Job: one of two cheeks that carry the pin of a side-shift cylinder on a glass lifter's front axle. Datum: the M10 cross bolt where it passes the axle's centreline.

- Welded flat to a steel block that is 25 mm wide along the axle and reaches 36 mm above and below the datum. The M10 bolt passes through.
- The 20 mm cylinder pin lies 65 mm above the datum and 22.5 mm toward the machine's middle. Its head and its cap are 34 mm across and bear on the cheeks.
- The assembly slides over a chassis rail: farther than 15 mm toward the middle, nothing may hang lower than 46 mm above the datum.
- The pair shares about 2.5 kN in sliding, and 22.6 kN if the axle jams.
- Road dirt. 300 a year.

Two holes and an awkward neighbour shape this plate. It is laser cut from 8 mm S235. The shank is 40 mm wide. Its inner edge is flush with the block it is welded to, and its outer 15 mm overhang the block, whose outer side is fillet welded to them. Above the rail it steps toward the machine's middle to reach the pin, and its underside there stays at 47.5 mm or more.

The eye has a 17 mm radius, so the pin's 34 mm head and cap bear on its full face. The pin hole is cut under size and finished to 20 mm in line with its partner after welding, because the weld pulls the pair out of line. The bolt hole is 10.2 mm.

Where the shank leaves the block, 1.25 kN x 29 mm on 2133 mm³ gives 17 MPa in normal sliding. A jam sets the width: it puts 11.3 kN on each ear, and 11.3 kN x 29 mm on 2133 mm³ is about 154 MPa, below the steel's 235. A shank only as wide as the block would have 833 mm³, see about 390 MPa and bend. The added width lies away from the machine's middle, so it stays clear of the rail.

The part in CadQuery (millimetres):

```python
"""Clevis ear, drawn flat: x runs along the axle, away from the machine's middle, and y points up. The origin is on the cross bolt's axis, but in one face of the plate, not on the axle's centreline."""

from math import acos, atan2, cos, degrees, dist, radians, sin
import cadquery as cq


def polar(r, angle, about=(0, 0)):
    return about[0] + r * cos(radians(angle)), about[1] + r * sin(radians(angle))


def bearing_of(a, b):
    return degrees(atan2(b[1] - a[1], b[0] - a[0]))


TYRE_D = 360
AXLE_Z = TYRE_D / 2
CLEVIS_X = 260
CLEVIS_T = 25
CLEVIS_EAR_T = 8
SHIFT_Z = 245
SHIFT_EYE_X = 250
SHANK_W = 40  # overhangs the block away from the machine's middle; at the block's own 25 a jammed axle would bend the ear

CROSS_BOLT_X = CLEVIS_X + CLEVIS_T / 2

eye = (SHIFT_EYE_X - CROSS_BOLT_X, SHIFT_Z - AXLE_Z)
inner = -CLEVIS_T / 2
outer = SHANK_W - CLEVIS_T / 2
top = eye[1] + 17

# the edge under the eye runs from the shank's corner, tangent to the eye's lobe
corner = (inner, eye[1] - 17.5)
tangent = bearing_of(eye, corner) - degrees(acos(17 / dist(eye, corner)))

result = (
    cq.Workplane("XY")
    .moveTo(inner, -30)
    .lineTo(outer, -30)
    .lineTo(outer, top - 12)
    .threePointArc(polar(12, 45, (outer - 12, top - 12)), (outer - 12, top))
    .lineTo(eye[0], top)
    .threePointArc((eye[0] - 17, eye[1]), polar(17, tangent, eye))
    .lineTo(*corner)
    .close()
    .extrude(CLEVIS_EAR_T)
    .faces(">Z")
    .workplane(origin=(0, 0, 0))
    .pushPoints([eye])
    .hole(20)
    .pushPoints([(0, 0)])
    .hole(10.2)
)
```
